This part turns with a fly reel's spool, gives the pawl something to click on, 18 to 22 times a turn, and is also the spool's bearing on a fixed 5.95 mm bronze spindle. From its lower face, which rests on the spindle's 11 mm collar, the aluminium drum starts 5 mm up with a 9 mm bore 17 mm deep, ending at a 6.3 mm eye; the pawl's 0.5 mm nose rests 10 mm from the axis, can lift to 11.2 mm, and spans from 0.6 mm below that face to 2.9 mm above it, so the wheel must push it aside as the spool drops on. Line pulls 30 N sideways up to 23.5 mm high and a hand 50 N at 34.1 mm, the pawl resists with up to 8 N, water and grit get in, play should stay between 0.03 and 0.06 mm, and 300 a year are made.

Teeth and bearing both wear, so one piece of hardened 420 stainless serves as both. It is turned, knurled, hobbed, hardened and ground.

Twenty module 1 teeth give 20 clicks. They are 22 mm over the tips, so the pawl stands 1 mm deep in them. A 1.2 mm cone at 45° on the lower ends starts at 9.8 mm radius, just inside the pawl's nose, and lifts it as the spool goes on.

The bore is 6 mm and runs the full 21 mm, a long base against tilting. The sleeve enters the drum by 16 mm and has two jobs in two places. A straight knurl, 9.1 mm across and 3 mm long, bites for drive; a ground land of 9.015 mm centres the sleeve with a light fit that barely closes the bore. The 1.5 mm groove between them catches the knurl's chips.

The part in CadQuery (millimetres):

```python
"""Check wheel."""

from math import acos, cos, pi, radians, sin, tan
import cadquery as cq

BEARING_D = 6
MODULE, TEETH, PRESSURE_ANGLE, BACKLASH, WHEEL_W = 1, 20, 20, 0.1, 5
TOOTH_LEAD = 1.2  # a cone on the teeth's ends lifts the pawl as the spool goes on
SLEEVE_D = 9
SLEEVE_FIT = 0.015
SLEEVE_L = 16
KNURL_D, KNURL_L, CHIP_W = 9.1, 3, 1.5  # a straight knurl drives it, and sheds its chips into a groove ahead of it
BREAK = 0.3
RELIEF_W = 1
KNURL_TOP = WHEEL_W + RELIEF_W + KNURL_L


pitch = MODULE * TEETH / 2
base, root, tip = pitch * cos(radians(PRESSURE_ANGLE)), pitch - 1.25 * MODULE, pitch + MODULE


def polar(r, angle):
    return r * cos(angle), r * sin(angle)


def flank(r, side, turn):
    involute = [tan(a) - a for a in (radians(PRESSURE_ANGLE), acos(min(1, base / r)))]
    half = (pi * MODULE / 2 - BACKLASH) / (2 * pitch) + involute[0] - involute[1]
    return polar(r, turn + side * half)


radii = [base + (tip - base) * k / 4 for k in range(5)]
step = 2 * pi / TEETH

outline = cq.Workplane("XY").moveTo(*flank(root, -1, 0))
for tooth in range(TEETH):
    turn = tooth * step
    outline = (
        outline.lineTo(*flank(base, -1, turn))
        .spline([flank(r, -1, turn) for r in radii[1:]], includeCurrent=True)
        .threePointArc(polar(tip, turn), flank(tip, 1, turn))
        .spline([flank(r, 1, turn) for r in radii[-2::-1]], includeCurrent=True)
        .lineTo(*flank(root, 1, turn))
        .threePointArc(polar(root, turn + step / 2), flank(root, -1, turn + step))
    )

lead = cq.Workplane(obj=cq.Solid.makeCone(tip - TOOTH_LEAD, tip - TOOTH_LEAD + WHEEL_W, WHEEL_W))
core = cq.Workplane("XY").circle(SLEEVE_D / 2 - BREAK).extrude(WHEEL_W + SLEEVE_L)
knurl = cq.Workplane("XY", origin=(0, 0, KNURL_TOP - KNURL_L)).circle(KNURL_D / 2).extrude(KNURL_L)
sleeve = (
    cq.Workplane("XY", origin=(0, 0, KNURL_TOP + CHIP_W))
    .circle((SLEEVE_D + SLEEVE_FIT) / 2)
    .extrude(WHEEL_W + SLEEVE_L - KNURL_TOP - CHIP_W)
    .faces(">Z").edges().chamfer(BREAK)
)
# the core stops short of the sleeve's chamfer
wheel = (
    outline.close()
    .extrude(WHEEL_W)
    .intersect(lead)
    .union(core)
    .union(knurl)
    .union(sleeve)
    .faces("<Z").workplane(origin=(0, 0, 0)).hole(BEARING_D)
    .faces("<Z").edges("%CIRCLE").edges(cq.selectors.RadiusNthSelector(0)).chamfer(BREAK)
)

result = wheel
```
